- Closes the underside of a small hobby servo, supports its circuit board and secures its lead against pulling.
- Datum, mm: X from the lead end, Y from the mid-plane, Z from the servo's base.
- The case above ends at Z 1.8, 30.14 x 12.14 outside, with 1.2 walls, 0.9 beside the motor, and a boss round each corner screw. A collar round the lead, 5.4 wide, stands 0.4 proud of its end.
- Motor above, X 21.72: can 8 along X and 10 across, ending at Z 2.0, rear boss 4 dia to Z 1.5, solder tags at X 19.52, Y ±2.6, down to Z 1.6.
- Board underside at Z 8.8, 9.2 wide, X 1.5 to 17.4.
- Lead: flat, 3.6 x 1.2, centred at Z 5.1, in a case notch 3.8 wide with its top at Z 5.58.
- Four screws from below, at X 1.7 and 28.3, Y ±4.3: 1.4 dia, heads 2.7 x 0.8, not to stand proud.
- 200,000 a year, used in dust and damp.

Between the servo's base and the motor's rear boss there is only 1.5 mm. The floor is 1.1 mm thick, which leaves 0.4 mm under the boss, and two pockets thin it to 0.9 mm to make room for solder under the tags.

A PC-ABS injection moulding carries the other jobs on the same piece. A lip 0.8 mm high locates the cover inside the case walls and helps keep dust out. Two posts, 2.4 x 1.25 mm, rise to 0.1 mm below the board.

At the lead end a tongue stands up to Z 4.62. With the notch's top at Z 5.58 it leaves 0.95 mm for a 1.2 mm lead, so closing the cover clamps the lead.

Corner notches 0.8 mm deep sink the screw heads flush and leave 1 mm under each. The pin gate breaks off in a shallow dimple in the base.

The part in CadQuery (millimetres):

```python
"""Bottom cover."""

import math
import cadquery as cq

case_l, case_w, corner_r = 30, 12, 1.2
wall_draft = 0.5
slope = math.tan(math.radians(wall_draft))
cover_seam, deck_z = 1.8, 18.1
waist_z = (cover_seam + deck_z) / 2
flare = (deck_z - waist_z) * slope  # the middle case is this much fuller at its foot, and slimmer at its deck
wall = 1.2
floor_t = 1.1
thin_wall = 0.9  # under the motor's tags
lip_t = 1.1
lip_h = 0.8
lip_play = 0.05
seam_break = 0.1
inner_r = 0.3
screw_inset = 1.7  # leaves a wall that fills beside each passage
screw_hole_d = 1.5
boss_r = 1.8
screw_places = [(x, y) for x in (screw_inset, case_l - screw_inset) for y in (screw_inset - case_w / 2, case_w / 2 - screw_inset)]
notch_r, base_r = 1.55, 0.7
notch_depth = 0.8  # leaves a seat that fills under each screw head
dimple_x, dimple_d, dimple_depth, gate_pip_d = 13.3, 1.6, 0.2, 0.7
post_l, post_t = 2.4, 1.25
core_d, lead_z = 1.2, 5.1
collar_w = 5.4
collar_out = 0.4
exit_w, lead_pinch = 3.8, 0.25
tongue_z = lead_z - (core_d - lead_pinch) / 2
stages = [(0.2, 9, 48), (0.2, 12, 48), (0.4, 7, 23), (0.4, 8, 23)]
centres = [m * (small + large) / 2 for m, small, large in stages]
output_x = 9.8
middle_x = output_x + centres[3]
swell_room = 0.02  # the nylon pinion and first wheel are drawn dry, and grow in room air
motor_x = middle_x + centres[0] + swell_room
motor_d = 10
motor_flats = 8
motor_tag_x = -2.2
motor_tag_y = 2.6
motor_room = 0.15
tag_w = 0.9
tag_l = 1.4
board_z = 8.8
board_play = 0.1


def level(z):
    return cq.Workplane("XY", origin=(0, 0, z))


def outline(inset):
    """The case in plan, less an inset all round."""
    return (
        cq.Sketch()
        .push([(case_l / 2, 0)])
        .rect(case_l - 2 * inset, case_w - 2 * inset)
        .reset()
        .vertices()
        .fillet(max(corner_r - inset, inner_r))
    )


def corners(r):
    """The four corners of the case in plan, each reaching r past its screw."""
    return (
        cq.Sketch()
        .push([(x + math.copysign(r, x - case_l / 2), y + math.copysign(r, y)) for x, y in screw_places])
        .rect(4 * r, 4 * r)
        .reset()
        .vertices()
        .fillet(r)
    )


def drafted(z, plan, amount, angle):
    """A sketch drawn up from a level, or down if amount is negative, its sides leaning in by the draft angle."""
    return level(z).placeSketch(plan).extrude(amount, taper=angle)


def flatted(z, d, flats, r):
    """A circle round the motor's axis with two flats, which run along Y, and corners rounded by r."""
    x = flats / 2 - r
    y = math.sqrt((d / 2 - r) ** 2 - x**2)
    turn = math.atan2(y, x)
    end_x, end_y = d / 2 * math.cos(turn), d / 2 * math.sin(turn)
    mid_x, mid_y = x + r * math.cos(turn / 2), y + r * math.sin(turn / 2)
    return (
        cq.Workplane("XY", origin=(motor_x, 0, z))
        .moveTo(flats / 2, -y)
        .lineTo(flats / 2, y)
        .threePointArc((mid_x, mid_y), (end_x, end_y))
        .threePointArc((0, d / 2), (-end_x, end_y))
        .threePointArc((-mid_x, mid_y), (-flats / 2, y))
        .lineTo(-flats / 2, -y)
        .threePointArc((-mid_x, -mid_y), (-end_x, -end_y))
        .threePointArc((0, -d / 2), (end_x, -end_y))
        .threePointArc((mid_x, -mid_y), (flats / 2, -y))
        .close()
        .val()
    )


lip_inset, lip_boss = wall - flare + lip_play, boss_r - flare + lip_play
lip_top = cover_seam + lip_h

cover = (
    drafted(cover_seam, outline(-flare), -cover_seam, 1)
    .faces("<Z").edges().fillet(base_r)
    .faces(">Z").edges().chamfer(seam_break)
)

# Foot of the collar
collar = (
    level(cover_seam)
    .moveTo(-collar_out - flare, 0)
    .rect(collar_out + wall, collar_w, centered=(False, True))
    .extrude(-cover_seam, taper=1)
    .faces("<Z").edges("<X").fillet(base_r)
)
cover = cover.union(collar)

# Corner notches for the screw heads, and the dimple round the gate
cover = cover.cut(drafted(0, corners(notch_r), notch_depth, 1))
dimple = (
    cq.Workplane("XY", origin=(dimple_x, 0, 0))
    .circle(dimple_d / 2)
    .circle(gate_pip_d / 2)
    .extrude(dimple_depth)
)
cover = cover.cut(dimple)

# Lip and hollow
lip = drafted(cover_seam, outline(lip_inset), lip_h, 5).cut(drafted(cover_seam, corners(lip_boss), lip_h, -5))
cover = cover.union(lip)

hollow_inset, hollow_boss = lip_inset + lip_t, lip_boss + lip_t
hollow = (
    level(lip_top)
    .center(case_l / 2, 0)
    .rect(case_l - 2 * hollow_inset, case_w - 2 * hollow_inset)
    .extrude(floor_t - lip_top, taper=1)
    .faces("<Z").edges().fillet(inner_r)
)
# Each corner boss is a cone round its screw, with a rounded foot
hollow_draft = math.radians(1)
foot_z = floor_t + inner_r * (1 - math.sin(hollow_draft))
foot_r = hollow_boss + (lip_top - foot_z) * math.tan(hollow_draft)
boss = (
    cq.Workplane("XZ")
    .moveTo(0, lip_top)
    .lineTo(hollow_boss, lip_top)
    .lineTo(foot_r, foot_z)
    .tangentArcPoint((foot_r + inner_r * math.cos(hollow_draft), floor_t), relative=False)
    .lineTo(0, floor_t)
    .close()
    .revolve(360, (0, 0), (0, 1))
)
for x, y in screw_places:
    hollow = hollow.cut(boss.translate((x, y, 0)))
cover = cover.cut(hollow)

# Room for the motor's end, and pockets under its tags for their solder
room_d, room_flats = motor_d + 2 * motor_room, motor_flats + 2 * motor_room
lean = (lip_top - floor_t) * math.tan(math.radians(1))
motor_end = cq.Workplane(
    obj=cq.Solid.makeLoft(
        [
            flatted(lip_top, room_d, room_flats, corner_r),
            flatted(floor_t, room_d - 2 * lean, room_flats - 2 * lean, corner_r - lean),
        ],
        True,
    )
)
cover = cover.cut(motor_end.faces("<Z").edges().fillet(inner_r))
tag_pockets = (
    level(floor_t)
    .pushPoints([(motor_x + motor_tag_x, y) for y in (-motor_tag_y, motor_tag_y)])
    .slot2D(2 * tag_l, 2 * tag_w)
    .extrude(thin_wall - floor_t)
)
cover = cover.cut(tag_pockets)
cover = cover.cut(
    cq.Workplane("XY", origin=(motor_x, 0, cover_seam)).box(motor_flats, case_w, lip_h, centered=(True, True, False))
)

# Tongue that pinches the lead in its notch
tongue = (
    level(cover_seam)
    .moveTo(-collar_out - flare, 0)
    .rect(collar_out + flare + lip_inset + lip_t / 2, exit_w - 2 * lip_play, centered=(False, True))
    .extrude(tongue_z - cover_seam, taper=1)
)
cover = cover.union(tongue)

# Posts under the board
post_y = (case_w - 2 * (wall + lip_play) - post_t) / 2
posts = (
    level(floor_t)
    .pushPoints([(output_x, -post_y), (output_x, post_y)])
    .rect(post_l, post_t)
    .extrude(board_z - board_play - floor_t, taper=wall_draft)
)
cover = cover.union(posts)

screw_holes = (
    cq.Workplane("XY")
    .pushPoints(screw_places)
    .circle(screw_hole_d / 2)
    .extrude(cover_seam, both=True)
)
result = cover.cut(screw_holes)
```
